- Closes the round opening in the left side of a robot's shoulder, over the screws of the joint's drive.
- Datum: shoulder axis; distances are outward from the robot's mid-plane.
- Seat: flat face at 90 mm, in a recess 97 mm across. M3 threads on an 84 mm circle, at front, rear and bottom.
- Gasket: foam ring, 96 mm outside and 74 inside, to be held at exactly 1 mm.
- Under it: sixteen M5 screw heads on a 60 mm circle, standing up to 95 mm.
- The surrounding shoulder is crowned, about 103 mm out at the axis. The cap has to continue that surface.
- Knocks, splashes and cleaning; removed now and then for service.
- 1,000 a year, white.

The outside has to follow a double-curved shoulder, and a mould gives that shape and the white colour in one step. I use PC-ABS with a 2.2 mm wall, which takes knocks. The cap is 96 mm across, so it sits in its recess with 0.5 mm all round. It stands about 12 mm high in the middle and at the bottom edge, falls to 3 to 5 mm at the top, front and rear edges, and clears the screw heads below.

Plastic creeps under a screw, and the foam would lose its squeeze. So each screw goes through a steel sleeve 3 mm long, pressed into a 4 mm hole. The sleeve stands on the metal face, takes the clamping force and leaves the gasket its 1 mm.

The screw wells have a 2 mm floor and open to the rim. A small pin inside takes the gate, away from the visible face and the sealing rim.

CAD program (build123d, mm):

```python
"""Left shoulder cap. The shoulder axis runs along y at x = 25, z = 400; y is the distance from the mid-plane, and z is up."""

import functools
import math
from collections import namedtuple
from build123d import *

SHOULDER_X, SHOULDER_Z = 25, 400
ARM_L = 315
ELBOW_Z = 35


def polar(r, angle, x=0, y=0):
    return (x + r * math.cos(math.radians(angle)), y + r * math.sin(math.radians(angle)))


def circle_of(d, angles, start=0):
    """Points on a bolt circle: so many at even steps, or at the angles listed."""
    return [polar(d / 2, start + a) for a in ([360 * k / angles for k in range(angles)] if isinstance(angles, int) else angles)]


def both(*points):
    return [(x, s * y) for x, y in points for s in (1, -1)]


def bowed(r, bow, run):
    """The height of a long arc of radius bow, so far from where it leaves a round end of radius r."""
    return r - bow + math.copysign(math.sqrt(bow ** 2 - run ** 2), bow)


def round_row(x, r, mid=0):
    return (x, r, mid - r, mid + r, r * (1 - math.sin(math.pi / 8)), 22.5, 22.5)


GAP = 1
DRAFT = 1.2
COVER_WALL = 2.2
GASKET_GAP = 1
WELLS, WELL_FLOOR, WELL_WALL = {2.5: 5.1, 3: 6.4}, 2, 1.6  # where a cover's screw sits, by thread
LIMITERS = {2.5: (2.7, 3.4), 3: (3.2, 4)}
GATE_D, GATES = 3, {"arm": (250, 38), "belt": (-68, 30), "elbow": (0, 10), "cap": (0, 15)}  # a pin inside each cover takes the gate, clear of the faces that seal
SideCover, SIDE_M, SIDE_EDGE = namedtuple("SideCover", "x r bows corner levels"), 2.5, 3.4
BASE_H = 232
COLUMN_R, COLUMN_Z = 105, BASE_H + GAP
HUB_R = 62
COLUMN_ROWS = (round_row(COLUMN_Z - 8, COLUMN_R), round_row(255, COLUMN_R), (330, 104, -104, 116, 54, 23, 20), (395, 103, -82, 130, 36, 24, 14), (432, 99, -80, 130, 35, 24, 14), (470, 86, -80, 130, 35, 24, 14))
SCOOP_R, COLUMN_EDGE = 63, 7
CAP_D, CAP_Y, CAP_SCREWS = 96, 90, circle_of(84, (0, 180, 270))
FORK_R = 55
FORK_SPLIT = 66
FORK_W = 96
ARM_BOWS = (1650, 5400)
ARM_COVER = SideCover(ARM_L, FORK_R, ARM_BOWS, 17, ((0, 0, 119), (17, 0.6, 132), (FORK_W - FORK_SPLIT - GASKET_GAP, 12.5, 147)))
ARM_COVER_SCREWS = (*((x, s * round(bowed(FORK_R, bow, ARM_L - x) - 5, 1)) for x in (141, 212, 283) for s, bow in zip((-1, 1), ARM_BOWS)), *both(polar(50.4, 40, ARM_L)))
NECK_R = 46
SEAM_X = 152
ELBOW_BACK = -54
ELBOW_ROWS = ((-72, 27, -17, 47, 19, 18, 18), (-66, 36, -27, 58, 22, 14, 16), (ELBOW_BACK, 42, -35, 66, 24, 11, 16), (-30, 45, -41, 74, 27, 10, 19), (0, 46, -43, 79, 29, 10, 20), (45, 46, -42, 81, 30, 10, 21),
              (80, 46, -38, 81, 29, 11, 21), (104, 46, -29, 81, 29, 15, 22), round_row(SEAM_X - 19, NECK_R, ELBOW_Z), round_row(SEAM_X + 38, NECK_R, ELBOW_Z))
ELBOW_COVER_SCREWS = ((34, 42, 10), (-34, 42, 170), (30, -20, -40), (-30, -20, 220))  # y, z, and the way in which the well opens
FORE_R = 44
FORE_SPLIT = 53
FORE_W = 70
BELT_COVER = SideCover(0, FORE_R, (-9000, -9000), 22, ((0, 0, -174), (7, 0.25, -169), (FORE_W - FORE_SPLIT - GASKET_GAP, 9, -153)))
FORE_COVER_SCREWS = both((-156, 39.5), (-112, 40.5), (-24, 39.5), polar(39.9, 22.5))


def top(z, x=0, y=0):
    return Plane((x, y, z), (1, 0, 0), (0, 0, 1))


def right(y, x=0, z=0):
    """Lies at -y and looks that way; its y is the link's z."""
    return Plane((x, -y, z), (1, 0, 0), (0, -1, 0))


def front(x, y=0, z=0):
    """Looks to +x; its x and y are the link's y and z."""
    return Plane((x, y, z), (0, 1, 0), (1, 0, 0))


def rear(x, y=0, z=0):
    """Looks to -x; its x and y are the link's -y and z."""
    return Plane((x, y, z), (0, -1, 0), (-1, 0, 0))


def at(plane, point):
    return Plane(plane.from_local_coords(point), plane.x_dir, plane.z_dir)


def outline(points, r=0):
    face = Face(Wire.make_polygon(points))
    face = face if face.normal_at().Z > 0 else Face(Wire.make_polygon(points[::-1]))
    return face.fillet_2d(r, face.vertices()) if r else face


def oblong(x0, x1, y0, y1, r=0):
    return outline([(x0, y0), (x1, y0), (x1, y1), (x0, y1)], r)


def slab(plane, face, z0, z1):
    return Solid.extrude(plane.offset(z0) * face, plane.z_dir * (z1 - z0))


def beyond(plane):
    return slab(plane, oblong(-700, 700, -700, 700), 0, 700)


def spun(plane, profile):
    """A body of revolution from points (diameter, height)."""
    return plane * Solid.revolve(Face(Wire.make_polygon([(d / 2, 0, z) for d, z in profile])), 360, Axis.Z)


def section(x, w, z0, z1, corner, side, crown):
    """A link's outline across x: four crowned sides and four corners, each tangent to the next."""
    mid, h = (z0 + z1) / 2, (z1 - z0) / 2
    ts, tt = math.tan(math.radians(side)), math.tan(math.radians(crown))
    a = (w - (h - corner) * ts / 2, h - corner)
    b = (w - corner, h - (w - corner) * tt / 2)
    rise = (b[1] - a[1] - (a[0] - b[0]) * tt) / (1 - ts * tt)
    knee = (a[0] - rise * ts, a[1] + rise)
    half = [(a[0], -a[1]), (2 * w - a[0], 0), a, knee, b, (0, 2 * h - b[1]), (-b[0], b[1]), (-knee[0], knee[1])]
    ring = [Vector(x, s * y, mid + s * z) for s in (1, -1) for y, z in half]
    return Wire([Edge.make_bezier(ring[k], ring[k + 1], ring[(k + 2) % 16]) for k in range(0, 16, 2)])


def even(rows, step):
    """Rows at even steps, on curves that pass through the given ones and never overshoot them."""
    steps = [math.hypot(b[0] - a[0], max(abs(v - u) for u, v in zip(a[1:4], b[1:4]))) for a, b in zip(rows, rows[1:])]
    rates = [[(v - u) / h for u, v in zip(a, b)] for a, b, h in zip(rows, rows[1:], steps)]
    slopes = [rates[0], *([2 * p * q / (p + q) if p * q > 0 else 0 for p, q in zip(a, b)] for a, b in zip(rates, rates[1:])), rates[-1]]
    out, count = [], round(sum(steps) / step)
    for i in range(count + 1):
        s, k = i * sum(steps) / count, 0
        while k < len(steps) - 1 and s > steps[k]:
            s, k = s - steps[k], k + 1
        t, h = s / steps[k], steps[k]
        out.append([(1 + 2 * t) * (1 - t) ** 2 * a + t * (1 - t) ** 2 * h * p + t * t * (3 - 2 * t) * b + t * t * (t - 1) * h * q for a, b, p, q in zip(rows[k], rows[k + 1], slopes[k], slopes[k + 1])])
    return out


@functools.cache
def body(rows, wall=0, barrel=False, step=12):
    """A smooth solid along x through the rows; with wall, the room inside it; with barrel, its far end is round about y."""
    rows = even(rows, step)
    near = [(rows[max(k - 1, 0)], rows[min(k + 1, len(rows) - 1)]) for k in range(len(rows))]
    thick = [[wall * math.hypot(1, (b[i] - a[i]) / (b[0] - a[0])) for i in (1, 2, 3)] for a, b in near]
    rows = [(r[0], r[1] - t[0], r[2] + t[1], r[3] - t[2], r[4] - 0.62 * wall, r[5], r[6]) for r, t in zip(rows, thick)]
    solid = Solid.make_loft([section(*r) for r in rows])
    if barrel:
        end = Face(section(*rows[-1])).split(Plane.XY)
        solid = solid.fuse(Solid.revolve(end, 180, Axis((rows[-1][0], 0, 0), (0, 1, 0))), tol=1e-4)
    return solid


def drilled(plane, points, d, depth, counterbore=None, countersink=0):
    mouth = [(d, -counterbore[1]), (counterbore[0], -counterbore[1]), (counterbore[0], 0)] if counterbore else [(d, (d - countersink) / 2), (countersink, 0)] if countersink else [(d, 0)]
    add([spun(at(plane, p), [(0, -depth), (d, -depth), *mouth, (0, 0)]) for p in points])


def column_side_view(inset):
    centre = (SHOULDER_X, SHOULDER_Z)
    with BuildLine(mode=Mode.PRIVATE) as view:
        barrel = ThreePointArc(*(polar(HUB_R + 1, a, *centre) for a in (155, 60, -42)))
        scoop = JernArc(barrel @ 1, barrel % 1, SCOOP_R, 112)
        lip = Line(scoop @ 1, scoop @ 1 + (scoop % 1) * 40)
        back = Line(barrel @ 0, barrel @ 0 - (barrel % 0) * 105)
        heel = JernArc(back @ 1, back % 1, 90, -42)
        Polyline(lip @ 1, ((lip @ 1).X, 200), ((heel @ 1).X, 200), heel @ 1)
    return Face(view.wire().offset_2d(-inset, Kind.INTERSECTION) if inset else view.wire())


@functools.cache
def column_skin(wall=0):
    """Round at the foot, squarer at the shoulder, and scooped out under the barrel."""
    upright = body(COLUMN_ROWS, wall).moved(Plane((0, 0, 0), (0, 0, 1), (1, 0, 0)).location)
    face = right(0) * column_side_view(wall)
    half = Solid.extrude_taper(face, face.normal_at() * (COLUMN_R + 5), DRAFT)
    skin = (upright & half.fuse(half.mirror(Plane.XZ))).solid()
    flanks = [e for f in skin.faces().filter_by(GeomType.BSPLINE) for e in f.edges()]
    rim = [e for e in skin.edges() if e.center().Z > COLUMN_Z and sum(e.is_same(k) for k in flanks) == 1]
    return skin if wall else skin.fillet(COLUMN_EDGE, rim)


def well(plane, screw, d, z0):
    """A screw's well, or the wall round it, with draft: a round hole, or open to the cover's edge if the screw names a way."""
    seat, rims = at(plane, screw[:2]), [(d / 2 + (0.025 if screw[2:] else 0.01) * (z - WELL_FLOOR), z) for z in (z0, 40)]
    if not screw[2:]:
        return spun(seat, [(0, z0), *((2 * h, z) for h, z in rims), (0, 40)])
    return Solid.make_loft([seat.offset(z) * oblong(-h, 24, -h, h, h - 0.4).rotate(Axis.Z, screw[2]).outer_wire() for h, z in rims], ruled=True)


def cover_outline(form, inset, x0):
    """A side cover's outline: round nose, two long arcs, and a straight rear end with round corners."""
    r, corner, edges = form.r - inset, form.corner - inset / 2, []
    for s, bow in zip((-1, 1), form.bows):
        nose, start = Vector(form.x, s * r), Vector(x0 + corner, s * bowed(r, bow, form.x - x0 - corner))
        middle = Vector((nose.X + start.X) / 2, nose.Y)
        knee = start + (start - middle) * (corner / (middle.X - start.X))
        edges += [Edge.make_bezier(nose, middle, start), Edge.make_bezier(start, knee, knee - Vector(0, s * corner))]
    return Wire([*edges, Edge.make_line(edges[1] @ 1, edges[3] @ 1), Edge.make_three_point_arc((form.x, -r), (form.x + r, 0), (form.x, r))])


def chamfered(form, wall=0):
    """A side cover's body: drafted wall, chamfer and flat face; with wall, the room under it."""
    rim, knee, face = form.levels

    def inside(a, b, z):
        slopes = [(v - u) / (b[0] - a[0]) for u, v in zip(a[1:], b[1:])]
        return (z, *(u + slope * (z - a[0]) + wall * math.hypot(1, slope) for u, slope in zip(a[1:], slopes)))
    levels = (inside(rim, knee, -1), inside(rim, knee, knee[0] - 0.45 * wall), inside(knee, face, face[0] - wall))
    solid = Solid.make_loft([top(z) * cover_outline(form, inset, x0) for z, inset, x0 in levels], ruled=True)
    return solid.fillet(SIDE_EDGE - wall, [e for e in solid.edges() if e.center().Z > 0 and abs((e @ 0).Z - (e @ 1).Z) < 0.01])


@functools.cache
def cover_forms(name):
    """A cover's outer body with its wells, the room under it, the plane of its rim, its screws, and the bore for their limiters."""
    if name in ("arm", "belt"):
        form, split, screws = (ARM_COVER, FORK_SPLIT, ARM_COVER_SCREWS) if name == "arm" else (BELT_COVER, FORE_SPLIT, FORE_COVER_SCREWS)
        plane, m = right(split + GASKET_GAP), SIDE_M
        skin, inside = (plane * chamfered(form, wall) for wall in (0, COVER_WALL))
    elif name == "elbow":
        plane, screws, m = rear(ELBOW_BACK - GASKET_GAP), ELBOW_COVER_SCREWS, 3
        skin, inside = body(ELBOW_ROWS, step=9), body(ELBOW_ROWS, COVER_WALL, step=9) & beyond(front(ELBOW_ROWS[0][0] + COVER_WALL))
    else:
        plane, screws, m = right(CAP_Y + GASKET_GAP, SHOULDER_X, SHOULDER_Z), [(x, y, math.degrees(math.atan2(y, x))) for x, y in CAP_SCREWS], 3
        skin, inside = ((column_skin(w) & spun(plane, [(0, -4), (CAP_D - 2 * w, -4), (CAP_D - 2 * w - 1, 16), (0, 16)])).solid() for w in (0, COVER_WALL))
        inside = inside.fillet(COVER_WALL / 2, [e for e in inside.faces().filter_by(GeomType.CONE).edges() if e.geom_type == GeomType.BSPLINE])
    outer = (skin & beyond(plane)) - [well(plane, s, WELLS[m], WELL_FLOOR) for s in screws]
    room = (inside & beyond(plane.offset(-0.5))) - [well(plane, s, WELLS[m] + 2 * WELL_WALL, -2) for s in screws]
    room -= spun(at(plane, GATES[name]), [(0, -2), (GATE_D, -2), (GATE_D, 0), (GATE_D + 1, 40), (0, 40)])
    return outer, room, plane, [s[:2] for s in screws], LIMITERS[m][1]


@functools.cache
def cover(name):
    outer, room, plane, screws, hole = cover_forms(name)
    with BuildPart() as shell:
        add(outer - room)
        with BuildPart(mode=Mode.SUBTRACT):
            drilled(plane.offset(WELL_FLOOR), screws, hole, WELL_FLOOR)
    return shell.part


piece = cover("cap")

with BuildPart() as twin:
    add(piece)
    mirror(about=Plane.XZ, mode=Mode.REPLACE)

result = twin.part
```
